In a honed 160 mm steel cylinder, this part turns 4 to 6.4 bar of air into up to 12.9 kN down and 12.4 kN up on a valve stem. Its lower face is the datum. A steel washer, 37 mm across, bears there on the stem's shoulder; the stem continues as a 20.47 mm neck carrying an O-ring of 2 mm cord and ending 13 mm up; an M20 thread runs from 16 to 44 mm. A second washer and a lock nut, 30 mm across flats and 24 mm high, hold it. Travel is 135 mm, ended by a soft ring of 100 x 60 x 6 mm meeting a flat cap 183 mm above the datum's lowest position. The part also guides the stem's upper end. Make 120 a year for 80 °C at work and 100 °C when the valve is baked.

Stop, nut and seals set the heights. The soft ring must sit at 183 − 135 − 6 = 42 mm, so a 110 mm boss rises to 44 mm with a recess 2 mm deep to hold it.

A 52 mm well takes the nut and leaves a 14 mm web, so the nut's top stays below the soft ring. The lower washer spreads 12.9 kN over the aluminium at about 19 MPa.

The rim is 159 mm across, 0.5 mm clear of the cylinder all round. One groove leaves 4.8 mm for a 5.7 mm cord, a 16% squeeze. The other takes a 1.5 mm PTFE guide band, which keeps aluminium off the bore.

The 20.5 mm bore opens to 22.5 mm at the bottom over 3 mm, so that the stem's O-ring slides in uncut. Turning 6061 in one chucking keeps rim, grooves and bore on one axis.

The model, in CadQuery:

```python
"""Piston."""

import cadquery as cq

EDGE = 0.5
LEAD_L, LEAD = 3, 1  # lead-in that a seal passes: length, rise
PISTON_D, PISTON_RIM_H, PISTON_BOSS_D, PISTON_H = 159, 28, 110, 44
PISTON_BORE = 20.5
PISTON_WEB = 14
PISTON_WELL_D = 52
BAND_D = 156.9
BAND_W = 9.7
BAND_Z = 15
BUMPER_D = 100
BUMPER_SINK = 2
BUMPER_PLAY = 0.5
PISTON_GROOVE_D = 150.4
PISTON_GROOVE_W = 6.6
PISTON_GROOVE_Z = 4


def ring(outside, bore, z, height):
    """A ring, or with no bore a disc, from z upward."""
    section = cq.Workplane("XY", origin=(0, 0, z)).circle(outside / 2)
    if bore:
        section = section.circle(bore / 2)
    return section.extrude(height)


def rims(piece, *places):
    """The circular edges at the given (diameter, z)."""
    return piece.edges("%CIRCLE").filter(
        lambda edge: any(
            abs(edge.radius() - d / 2) < 0.01 and abs(edge.Center().z - z) < 0.01
            for d, z in places
        )
    )


lead_in = (
    cq.Workplane("XZ")
    .polyline([(0, 0), (PISTON_BORE / 2 + LEAD, 0), (PISTON_BORE / 2, LEAD_L), (0, LEAD_L)])
    .close()
    .revolve(360, (0, 0, 0), (0, 1, 0))
)

piston = (
    ring(PISTON_D, PISTON_BORE, 0, PISTON_RIM_H)
    .union(ring(PISTON_BOSS_D, PISTON_BORE, 0, PISTON_H))
    .cut(ring(PISTON_WELL_D, 0, PISTON_WEB, PISTON_H))
    .cut(ring(BUMPER_D + BUMPER_PLAY, 0, PISTON_H - BUMPER_SINK, BUMPER_SINK))
    .cut(ring(PISTON_D, PISTON_GROOVE_D, PISTON_GROOVE_Z, PISTON_GROOVE_W))
    .cut(ring(PISTON_D, BAND_D, BAND_Z, BAND_W))
    .cut(lead_in)
)

result = rims(
    piston, (PISTON_D, 0), (PISTON_D, PISTON_RIM_H), (PISTON_BOSS_D, PISTON_H)
).chamfer(EDGE)
```
